This part holds two inductive heads inside a clamp and a wiring box outside it. Datum: middle of its lower edge on the housing's rear face; y up, z inward; sizes in mm.

- Housing: two M3 screws at x ±17.5, y 28.7. A slot 14 wide runs from y 19.5 to 113; pads at z 15.1 can support the far end. From y 32.5 to 74 the rear face steps in to z 4.5; a fixture can be bolted on there, across the slot, so nothing may stand out of it.
- Heads 10 x 18 x 6, each with one 2.9 tapping screw 6 below its sensing spot. Their faces belong at z 19.5, 0.8 from a moving target, a lug 4 high on the fork of the clamp's toggle.
- Clamped spot at y 106.4. Open spot, movable for 15° to 120° in 15° steps: y 84.7, 76.5, 69.7, 63.1, 56.5, 49.9, 43.4, 37.6.
- Leads of 1.6 run down to the box.
- Box and board: one M5 screw at x 10, y 8.7; the board lies 10 outside the base. The box's open rim meets the base; its inside there runs over x ±16, y 3.5 to 19.5. Resin is poured into the box from this side.
- Base up to 50 x 32.5.
- 3,000 a year.

Channel, screw points, base and post would be many pieces in metal. In PBT-GF30 they are one moulding, stiff enough for a strip 93 mm long and not seen by the inductive heads.

The base is a hollow plate, 44 x 32 x 6.5 mm, with room for spare lead. From it a channel 13.8 mm wide runs up the slot. Its rims end at z 15, so a push on the far end lands on the housing's pads before the heads can reach the target.

A rib in the channel ends at z 13.5, which puts the faces of the 6 mm heads at 19.5. It carries nine screw bosses, one for the clamped head and one for each opening angle, so the same moulding serves every version.

Outside, a 10 mm post holds the board clear and takes a brass M5 insert. A window in the base passes the leads and later the resin. Two low ribs stop the box from turning on its single screw. Walls are 1.3 mm at the channel's rims to 2 mm, drafted 0.6°.

The part in build123d (millimetres):

```python
"""Sensor carrier. A hollow base on the housing's rear face, and a channel that reaches up its slot with the two heads."""

import math
from build123d import *

SHAFT_X, SHAFT_Z = 30, 193.5
CRANK, LINK = 25, 32  # between centres
OVER_CENTRE = 0.6  # the fork's travel past dead centre
LEAN = math.degrees(math.asin((LINK - SHAFT_X) / CRANK))  # of the crank when closed


def crank_pin_at(angle):
    turn = math.radians(LEAN - angle)
    return SHAFT_X + CRANK * math.sin(turn), SHAFT_Z + CRANK * math.cos(turn)


CLOSED_Z = crank_pin_at(0)[1] + OVER_CENTRE  # of the fork pin


def stroke(angle):
    x, z = crank_pin_at(angle)
    return CLOSED_Z - z + math.sqrt(LINK**2 - x**2)


FORK_DROP = 23.5
LUG_H = 4
SLOT_Z = (112, 205.5)
SENSOR_Z, WALL, MOULD_DRAFT = 92.5, 2, 0.6
FLOOR_R = 0.5  # where walls meet floors inside the mouldings
BASE_W, BASE_H, BASE_T = 44, 32, 6.5
BASE_SCREW_X, BASE_SCREW_Y, BASE_CLEAR = 17.5, 28.7, 3.4
STRIP_W, STRIP_WALL, STRIP_BACK, STRIP_RIM = 13.8, 1.6, 4.9, 15
RIB_W, RIB_TOP, RIB_BOSS_D, RIB_HOLE = 3.4, 13.5, 6.4, (2.3, 7)
HEAD_SCREW = 6
POST_AT, POST_D, POST_H, POST_CLEAR = (10, 8.7), 9.5, 10, 5.4  # carries the board and the box
POST_INSERT = (6, 6)  # the brass M5 insert's diameter and length
WINDOW = (-5.5, 7, 14, 19.2)  # for the leads
BOX_W = 36
BOX_Y = (0.5, 21.5)
BOX_FLOOR = 3
BASE_SCREWS = [(x * BASE_SCREW_X, BASE_SCREW_Y) for x in (-1, 1)]
UP = (Align.CENTER, Align.CENTER, Align.MIN)


def head_screw_y(angle):
    """Where the carrier holds a head. An open one faces the middle of the fork's lug; at 0, clamped, the lug's top edge reaches the spot only at dead centre."""
    spot = LUG_H / 2 - stroke(angle) if angle else LUG_H - OVER_CENTRE
    return CLOSED_Z - FORK_DROP + spot - HEAD_SCREW - SENSOR_Z


def outline(corners):
    """A face through corners (x, y) or (x, y, radius)."""
    with BuildSketch() as sketch:
        with BuildLine():
            Polyline([c[:2] for c in corners], close=True)
        make_face()
        for x, y, r in (c for c in corners if len(c) > 2):
            fillet(sketch.vertices().sort_by_distance((x, y, 0))[0], r)
    face = sketch.face()
    return Sketch([face if face.normal_at().Z > 0 else -face])


def span(x0, x1, y0, y1, r=0):
    return outline([(*c, r) if r else c for c in ((x0, y0), (x1, y0), (x1, y1), (x0, y1))])


STRIP_Y = (SLOT_Z[0] - SENSOR_Z + 0.2, SLOT_Z[1] - SENSOR_Z - 0.2)
SLOPE = math.tan(math.radians(MOULD_DRAFT))


def drafted(shape, z0, z1, end_r=0):
    """A prism from z0 to z1 that narrows by the mould's draft on its way; end_r rounds its far end."""
    with BuildPart() as part:
        with BuildSketch(Plane.XY.offset(z0)):
            add(shape)
        extrude(amount=z1 - z0, taper=MOULD_DRAFT)
        if end_r:
            fillet(part.faces().sort_by(Axis.Z)[-1 if z1 > z0 else 0].edges(), end_r)
    return part.part


def disc(at, d):
    with BuildSketch() as sketch:
        with Locations(at):
            Circle(d / 2)
    return sketch.sketch


def behind_strip(inset=0):
    """The room outside the strip's back and above the base; with inset, the walls there as well."""
    y, z, far = BASE_H - inset, STRIP_BACK + inset, 2 * STRIP_Y[1]
    with BuildPart() as room:
        with BuildSketch(Plane.YZ):
            add(outline([(y - BASE_T * SLOPE, -BASE_T), (far, -BASE_T), (far, z), (y + z * SLOPE, z)]))
        extrude(amount=BASE_W, both=True)
    return room.part


floor, half, inner, corner = WALL - BASE_T, BASE_W / 2 - WALL, STRIP_W / 2 - STRIP_WALL, BASE_H - BASE_SCREW_Y
hollow = [(-half, WALL, 1), (half, WALL, 1), (half, BASE_SCREW_Y - corner, 1), (BASE_SCREW_X - corner, BASE_SCREW_Y - corner, 2), (BASE_SCREW_X - corner, BASE_H - WALL, 1)]
hollow += [(-x, y, r) for x, y, r in hollow[:1:-1]]
channel = drafted(span(-inner - 0.1, inner + 0.1, STRIP_Y[0] - 1, STRIP_Y[1] - STRIP_WALL), STRIP_RIM, floor) - behind_strip(WALL)
with BuildPart() as carrier:
    add(drafted(span(-BASE_W / 2, BASE_W / 2, 0, BASE_H, 1.5), 0, -BASE_T))
    add(drafted(outline(hollow), 0, floor, FLOOR_R), mode=Mode.SUBTRACT)
    # channel, rib and a hole for each opening angle
    add(drafted(span(-STRIP_W / 2, STRIP_W / 2, *STRIP_Y), floor, STRIP_RIM) - behind_strip() - channel)
    add(drafted(span(-RIB_W / 2, RIB_W / 2, head_screw_y(120), head_screw_y(0) + 7, 1), STRIP_BACK + WALL, RIB_TOP))
    angles = range(0, 121, 15)
    for angle in angles:
        add(drafted(disc((0, head_screw_y(angle)), RIB_BOSS_D), floor, RIB_TOP) - behind_strip(WALL))
    for angle in angles:
        add(drafted(disc((0, head_screw_y(angle)), RIB_HOLE[0] + 0.1), RIB_TOP, RIB_TOP - RIB_HOLE[1]), mode=Mode.SUBTRACT)
    # post with the brass insert, and two ribs that place the box
    add(drafted(disc(POST_AT, POST_D), -BASE_T, -BASE_T - POST_H))
    add(drafted(disc(POST_AT, POST_CLEAR), floor, -BASE_T - POST_H), mode=Mode.SUBTRACT)
    with Locations((*POST_AT, -BASE_T - POST_H)):
        Cylinder(POST_INSERT[0] / 2, POST_INSERT[1], align=UP, mode=Mode.SUBTRACT)
    edge = BOX_W / 2 - WALL - 0.15
    add(drafted(span(-edge, 1.2 - edge, BOX_Y[0] + BOX_FLOOR + 0.3, BOX_Y[1] - WALL - 0.3, 0.5), -BASE_T, -BASE_T - 1.5))
    add(drafted(span(edge - 1.2, edge, WINDOW[2], BOX_Y[1] - WALL - 0.3, 0.5), -BASE_T, -BASE_T - 1.5))
    add(drafted(span(*WINDOW, 1.5), floor, -BASE_T), mode=Mode.SUBTRACT)
    for at in BASE_SCREWS:
        add(drafted(disc(at, BASE_CLEAR + 0.15), 0, -BASE_T), mode=Mode.SUBTRACT)

result = carrier.part
```
